A cage door is locked by a sliding bolt of round 4 mm wire. We need what carries the bolt on the door and limits its travel.

Set the datum on the door's edge wire, at the height of the bolt's axis. Behind the bolt stand three uprights with their front faces level: the edge wire (4 mm) at 0, another 4 mm wire at 23.25 mm, and a 2.2 mm bar at 63.75 mm. The bolt runs horizontally across them.

Its handle has two legs of 4 mm wire, 25 mm between centres, fixed to the bolt. They should serve as its end stops. With the bolt shut, the first leg's centre is at 4.6 mm. The tip must draw back at least 27 mm.

The bolt also turns, and must run freely when everything is coated. Under a 100 N push on the door, the keeper holds the bolt's tip 9 mm outside the edge wire. Make 60,000 a year.

A closed loop of 4 mm wire lies flat on the uprights, and each of its two sides has a hump over the bolt. The uprights are the back of the bearing, so no tube is needed.

The sides are 62 mm apart, 58 mm between faces. The handle measures 29 mm over its legs, which leaves 29 mm of travel, stopped by a side at each end. The near side stands 0.6 mm in from the edge wire's centre, so that it, not the edge wire, stops the handle.

The humps leave the bolt 0.7 mm in front and behind; coat and weld depth use part of that. When the door is pushed, the bolt pivots on the edge wire and its tail presses on the far hump with only 100 × 9 / 62 = 15 N.

The loop is 50 mm high between centres. It is bent from hard-drawn mild steel with 4 mm inside radii, butt-welded shut, then welded to the uprights.

CAD program (FreeCAD, mm):

```python
"""Bolt guide. A loop with a hump in each side; the bolt runs between the humps and the door's bars.

x = 0 is the centre of the near side, 0.6 mm in from the edge wire's centre; y = 0 is the height of the bolt's axis;
z = 0 is the centre of the loop's flat wire, 1.7 mm in front of the uprights' faces, and the humps rise towards +z.
"""

from math import cos, sqrt, tan
import FreeCAD as App
import Part
from FreeCAD import Vector

HEAVY = 4
TIGHT = 1.5  # centre-line radius of a corner, in wire diameters
SET_DOWN = 0.3  # two wires sink this far into each other in their weld
GUIDE_W, GUIDE_H = 62, 50
BOLT_PLAY = 0.7  # a side; the coat and a deeper set-down of the guide take up to 0.4 of it


def swept(d, edges):
    """Round wire along a centre line."""
    first = edges[0]
    start = first.valueAt(first.FirstParameter)
    normal = first.tangentAt(first.FirstParameter)
    profile = Part.Wire([Part.Circle(start, normal, d / 2).toShape()])
    return Part.Wire(edges).makePipeShell([profile], True, False)


def cornered(d, *corners):
    """Wire bent at the corners; its two ends are butt-welded."""
    points = [Vector(*corner) for corner in corners]
    bends = []
    for before, corner, after in zip(points[-1:] + points[:-1], points, points[1:] + points[:1]):
        way_in = (corner - before).normalize()
        way_out = (after - corner).normalize()
        half = way_in.getAngle(way_out) / 2
        setback = TIGHT * d * tan(half)
        inward = (way_out - way_in).normalize()
        middle = corner + inward * (TIGHT * d * (1 / cos(half) - 1))
        bends.append((corner - way_in * setback, middle, corner + way_out * setback))

    edges = []
    for last, bend in zip(bends[-1:] + bends[:-1], bends):
        edges.append(Part.LineSegment(last[2], bend[0]).toShape())
        edges.append(Part.Arc(*bend).toShape())
    return swept(d, edges)


hump = HEAVY + SET_DOWN + 2 * BOLT_PLAY + TIGHT * HEAVY * (sqrt(2) - 1)
side = [(-GUIDE_H / 2, 0), (-hump, 0), (0, hump), (hump, 0), (GUIDE_H / 2, 0)]

result = cornered(HEAVY, *[(GUIDE_W, y, z) for y, z in side], *[(0, y, z) for y, z in side[::-1]])
Part.show(result)
```
